The sheet cover behind a mower's engine needs a rest on the front wall of the electrical box, one at each side. Take the cover's underside as zero height and the wall's face as zero reach.

The cover is held by an M6 screw 40 mm out from the wall, put in from above. Nobody can get a spanner underneath. Someone leaning on the cover puts 200 N on each rest. Below, a cable socket sits on the wall, 31 mm down and 14 mm to one side of the screw's line, with a flange 21 mm across. The bracket must stay clear of it. Rain and vibration; 1,000 a year.

A simple angle is enough: a shelf under the cover and a leg on the wall. The shelf reaches 51 mm, 11 mm past the screw, and is 40 mm wide.

The leg is welded to the wall and goes 20 mm down. The socket's flange begins at 20.5 mm, so it can't be longer. The seams run down the leg's two sides only: a bead along its lower edge would stand where the flange has to seat.

With 200 N at 40 mm the bend carries 8 N m. A 40 x 3 mm section has a modulus of 60 mm3, which gives 133 MPa; 2 mm sheet would see 300 MPa and yield. So it is 3 mm S235, laser cut and bent once at 3 mm inside radius. An 8.7 mm hole takes a self-clinching M6 nut, which holds itself while the screw is driven from above.

CAD program (FreeCAD, mm):

```python
"""Cover bracket. Welded to the box's front wall at x = 0; its top lies at z = 0."""

import math
import FreeCAD as App
import Part
from FreeCAD import Vector

SHEET = 3
BOX_X = (-477, -313)
COVER_SCREW_AT = ((-137, 283), (-273, 240))
BRACKET_W = 40
CLINCH = {5: (6.4, 8.7, 2), 6: (8.7, 11, 4)}  # self-clinching nuts: hole, body, height


def strip(t, length, height, width):
    """Sheet bent down at x = 0, with an inner bend radius of t."""
    y = -width / 2
    outer = 2 * t  # outer bend radius, also the distance of the bend's axis from both outer faces
    s = math.sqrt(0.5)
    points = [
        Vector(length, y, 0),
        Vector(outer, y, 0),
        Vector(0, y, -outer),
        Vector(0, y, -height),
        Vector(t, y, -height),
        Vector(t, y, -outer),
        Vector(outer, y, -t),
        Vector(length, y, -t),
    ]
    outer_middle = Vector(outer - outer * s, y, -outer + outer * s)
    inner_middle = Vector(outer - t * s, y, -outer + t * s)
    edges = [
        Part.LineSegment(points[0], points[1]).toShape(),
        Part.Arc(points[1], outer_middle, points[2]).toShape(),
        Part.LineSegment(points[2], points[3]).toShape(),
        Part.LineSegment(points[3], points[4]).toShape(),
        Part.LineSegment(points[4], points[5]).toShape(),
        Part.Arc(points[5], inner_middle, points[6]).toShape(),
        Part.LineSegment(points[6], points[7]).toShape(),
        Part.LineSegment(points[7], points[0]).toShape(),
    ]
    return Part.Face(Part.Wire(edges)).extrude(Vector(0, width, 0))


reach = COVER_SCREW_AT[1][0] - BOX_X[1]
bracket = strip(SHEET, reach + 11, 20, BRACKET_W)
bracket = bracket.cut(Part.makeCylinder(CLINCH[6][0] / 2, SHEET, Vector(reach, 0, -SHEET)))

result = bracket
Part.show(result)
```
